When an electric outboard runs astern, its leg tries to swing up off a fixed 8 mm cross pin, and a pair of hooks on the leg must hold it down. This is the starboard one of the pair, 150 a year. From the pin's centre, the leg's tilt axis lies 60 mm forward and 155 mm up, and the hook's own 5.9 mm pivot pin lies 80 mm aft and 27 mm up. A cross bar with a tab 12 mm long and 4 mm high, centred 7 mm forward and 14 mm up, joins it to the other hook. Each hook holds 750 N in service and 1.6 kN when the pivot is meant to shear; a cord must then save it. Lowering the leg has to push the hook over the pin by itself. It works in salt spray.

All its work lies in one plane, so the hook is a flat 4 mm plate of stainless 316, laser-cut and deburred.

The holding face stands square to the leg's swing, 4.4 mm ahead of the pin's centre. The pull passes about 4 mm above the pivot, so it closes the hook instead of lifting it. In front of the face a 19 mm edge slopes at 30°; the pin slides along it as the leg comes down and lifts the hook.

Above the pin the plate is 17 mm deep. At 1.6 kN, acting about 13 mm off its middle, it sees about 108 MPa of bending and 24 MPa of tension. The pivot pin goes first, as intended.

A 12.2 by 4.2 mm slot takes the bar's tab and places it for welding. The pivot hole is 6.2 mm. The plate runs on 24 mm behind it, with a 4 mm hole for the cord.

The model, in build123d:

```python
"""Reverse hook. x points aft, y up and z to port, toward the other hook. The brief's cross pin is called the trim pin here; its centre is TRIM_FIRST, 30 aft of the origin and 115 below it."""

from math import atan2, cos, degrees, radians, sin
from build123d import *

TILT_AT, STEER_X = (-30, 40), 70
TRIM_FIRST = (30, -115)


def polar(centre, radius, angle):
    return (centre[0] + radius * cos(radians(angle)), centre[1] + radius * sin(radians(angle)))


HOOK_AT = (110, -88)
HOOK_THICK = 4
HOOK_EYE = 6.2
HOOK_EYE_R = 12
HOOK_REST = -103
CLAW_THROAT, CLAW_TIP, CLAW_LEAD_IN, CLAW_LEAD_LENGTH, CLAW_BACK = 4.4, 2.5, 30, 19, -91  # throat and tip are measured from the trim pin's centre
BRIDGE_X, BRIDGE_TAB, BRIDGE_PLAY = (8, 33), (17, 29), 0.1
TETHER_HOLE = 4
TETHER_AT = (126, -88)


def outline(corners, inset=0):
    """A polygon with a radius at each corner, moved inward by inset."""
    with BuildSketch() as face:
        Polygon(*[c[:2] for c in corners], align=None)
        for x, y, radius in corners:
            if radius:
                fillet(face.vertices().sort_by_distance((x, y, 0))[0], radius)
        if inset:
            offset(amount=-inset, kind=Kind.INTERSECTION)
    return face.sketch


TRIM_LEAN = degrees(atan2(TRIM_FIRST[0] - TILT_AT[0], TILT_AT[1] - TRIM_FIRST[1]))  # the way that the leg leaves the pin


def by_trim_pin(aft, up):
    """A place measured from the trim pin, along and across the leg's swing."""
    return polar(polar(TRIM_FIRST, aft, TRIM_LEAN), up, TRIM_LEAN + 90)


def hook_plate(aft):
    """A claw whose square face lies ahead of the trim pin, with a slope that leads the pin in. aft: the corners round its pivot."""
    tip = (-CLAW_THROAT - 2, -CLAW_TIP)
    nose = polar(tip, CLAW_LEAD_LENGTH, 180 - CLAW_LEAD_IN)
    claw = [(*nose, 2), (*tip, 1), (-CLAW_THROAT, -CLAW_TIP, 0.8), (-CLAW_THROAT, CLAW_THROAT, 3), (2 * CLAW_THROAT, CLAW_THROAT, 4)]
    front = by_trim_pin(*nose)[0]
    with BuildPart() as hook:
        with BuildSketch():
            add(outline([(front, CLAW_BACK, 6), *[(*by_trim_pin(along, up), r) for along, up, r in claw], *aft, (STEER_X, HOOK_AT[1] + HOOK_EYE_R, 30), (BRIDGE_X[1], CLAW_BACK, 30)]))
            with Locations((sum(BRIDGE_TAB) / 2, HOOK_REST + HOOK_THICK / 2)):
                Rectangle(BRIDGE_TAB[1] - BRIDGE_TAB[0] + 2 * BRIDGE_PLAY, HOOK_THICK + 2 * BRIDGE_PLAY, mode=Mode.SUBTRACT)
        extrude(amount=HOOK_THICK)
        with Locations(HOOK_AT):
            Hole(HOOK_EYE / 2)
    return hook.part


end = TETHER_AT[0] + 8
with BuildPart() as hook:
    add(hook_plate([(end, HOOK_AT[1] - HOOK_EYE_R, 10), (end, HOOK_AT[1] + HOOK_EYE_R, 10)]))
    with Locations(TETHER_AT):
        Hole(TETHER_HOLE / 2)

result = hook.part
```
